In a robot's elbow, the forearm turns on one crossed-roller bearing at the front of an oil bath. We need the part that holds this bearing in the elbow casing and closes the bath.

Datum: the bearing's rear face on the roll axis, z forward.
- Casing: 130 mm bore from z 0 to 18, then a 155 mm recess to the front face at z 32. Six M6 threads on a 141 circle.
- Bearing: 120 mm outside, 15 wide; eight M5 screws come forward through its outer ring on a 105 circle.
- Shaft: 75 mm in diameter ahead of the bearing; its flange starts at z 34.
- Seal: 75 x 90 x 6.

The forearm tilts the bearing with up to 600 N m. Oil must not leak past the shaft or the casing joint. Quantity: 1,000 a year.

Bearing seat, seal seat and outer spigot must share one axis, so this is a turned ring in 6061-T6 with seat, pilot and groove cut in one chucking.

The spigot is 129.9 mm across and 18 mm long. The bearing sits inside it from z 0 to 15 against a shoulder, which leaves a wall of 5 mm. An O-ring groove at z 10 seals the casing joint; 3.4 mm of metal remain under it.

Ahead of that, a 154 mm flange, 14 mm thick, fills the casing's recess. The M6 heads are sunk, so the front is flush at z 32 and the turning shaft flange clears it by 2 mm. The seal is pressed in from the front, from z 26 to 32.

At 600 N m the most loaded bearing screw sees 4 x 600 / (8 x 0.105) = 2.9 kN. Its blind M5 thread lies in the solid metal ahead of the bearing's shoulder, and doesn't open a path for the oil.

The model, in CadQuery:

```python
"""J4 housing."""

from math import ceil, radians, tan
import cadquery as cq

LEAD_IN = 0.5
WIDE_SLIP = 0.1
PITCH = {3: 0.5, 4: 0.7, 5: 0.8, 6: 1, 8: 1.25, 10: 1.5}
TAP_DRILL = {3: 2.5, 4: 3.3, 5: 4.2, 6: 5, 8: 6.8, 10: 8.5}
CLEARANCE = {3: 3.4, 4: 4.5, 5: 5.5, 6: 6.6, 8: 9, 10: 11}
COUNTERBORE = {3: 6.5, 4: 8, 5: 10, 6: 11, 8: 15, 10: 18}
DRILL_POINT = 140
GROOVE_W = 2.8
GROOVE_DEPTH = 1.55

ROLLER_SPLIT = 84
ROLLER_D = 120
ROLLER_W = 15
ROLLER_OUTER_CIRCLE = 105
ROLLER_HOLES = 8
ROLLER_SINK = 5.5
HUB_SEAL = (75, 90, 6)
CASING_FRONT = 192
OIL_FRONT = 160
J4_HOUSING_D, J4_HOUSING_T, J4_HOUSING_PILOT, J4_HOUSING_CIRCLE = 154, 14, 130, 141
J4_HOUSING_SCREW_D, J4_HOUSING_SCREW_GRIP = 6, 7
J4_OUTER_SCREW_D, J4_OUTER_SCREW_LENGTH = 5, 18
J4_OUTER_SCREW_GRIP = ROLLER_W - ROLLER_SINK


def point_of(diameter):
    return diameter / 2 / tan(radians(DRILL_POINT / 2))


def thread_depth(d, length, grip):
    return ceil(length - grip + 1.5 * PITCH[d])


def under_thread(d):
    """How much deeper than its thread a blind hole is drilled."""
    return ceil(4 * PITCH[d]) / 2


def tapped_hole(d, depth, z):
    """A blind tapped hole, upwards from z."""
    r, core = d / 2, TAP_DRILL[d] / 2
    end = z + depth
    floor = end + under_thread(d)
    return (
        cq.Workplane("XZ")
        .polyline([(0, z), (r, z), (r, end), (core, end), (core, floor), (0, floor + point_of(2 * core))])
        .close()
        .revolve(360, (0, 0, 0), (0, 1, 0))
    )


def ring_groove(diameter, z, width=GROOVE_W, depth=GROOVE_DEPTH):
    """An O-ring's groove in an outside diameter."""
    return (
        cq.Workplane("XY", origin=(0, 0, z - width / 2))
        .circle(diameter / 2 + 1)
        .circle(diameter / 2 - depth)
        .extrude(width)
    )


J4_HOUSING_H = CASING_FRONT - OIL_FRONT
J4_HOUSING_BORE = ROLLER_SPLIT / 2 + 1.5
J4_HOUSING = [
    (ROLLER_D / 2, 0), ((J4_HOUSING_PILOT - WIDE_SLIP) / 2, 0), ((J4_HOUSING_PILOT - WIDE_SLIP) / 2, J4_HOUSING_H - J4_HOUSING_T),
    (J4_HOUSING_D / 2, J4_HOUSING_H - J4_HOUSING_T), (J4_HOUSING_D / 2, J4_HOUSING_H), (HUB_SEAL[1] / 2, J4_HOUSING_H),
    (HUB_SEAL[1] / 2, J4_HOUSING_H - HUB_SEAL[2]), (J4_HOUSING_BORE, J4_HOUSING_H - HUB_SEAL[2]),
    (J4_HOUSING_BORE, ROLLER_W), (ROLLER_D / 2, ROLLER_W),
]
J4_HOUSING_GROOVE = 10


def is_outside(edge):
    """The end faces' rims, and those of the flange and the bore."""
    z, r = edge.Center().z, edge.radius()
    return z < 0.1 or z > J4_HOUSING_H - 0.1 or r > J4_HOUSING_D / 2 - 0.1 or r < J4_HOUSING_BORE + 0.1


housing = (
    cq.Workplane("XZ")
    .polyline(J4_HOUSING)
    .close()
    .revolve(360, (0, 0, 0), (0, 1, 0))
    .edges("%CIRCLE")
    .filter(is_outside)
    .chamfer(LEAD_IN)
    .cut(ring_groove(J4_HOUSING_PILOT, J4_HOUSING_GROOVE))
)

# clearance holes, with the heads sunk in the flange
housing = (
    housing.faces(">Z")
    .workplane(origin=(0, 0, 0))
    .polarArray(J4_HOUSING_CIRCLE / 2, 0, 360, 6)
    .cboreHole(
        CLEARANCE[J4_HOUSING_SCREW_D], COUNTERBORE[J4_HOUSING_SCREW_D], J4_HOUSING_T - J4_HOUSING_SCREW_GRIP
    )
)

# tapped holes for the bearing's outer ring
bearing_hole = tapped_hole(
    J4_OUTER_SCREW_D,
    thread_depth(J4_OUTER_SCREW_D, J4_OUTER_SCREW_LENGTH, J4_OUTER_SCREW_GRIP),
    ROLLER_W,
).val()
bearing_holes = (
    cq.Workplane("XY")
    .polarArray(ROLLER_OUTER_CIRCLE / 2, 22.5, 360, ROLLER_HOLES)
    .eachpoint(lambda loc: bearing_hole.moved(loc))
)

result = housing.cut(bearing_holes)
```
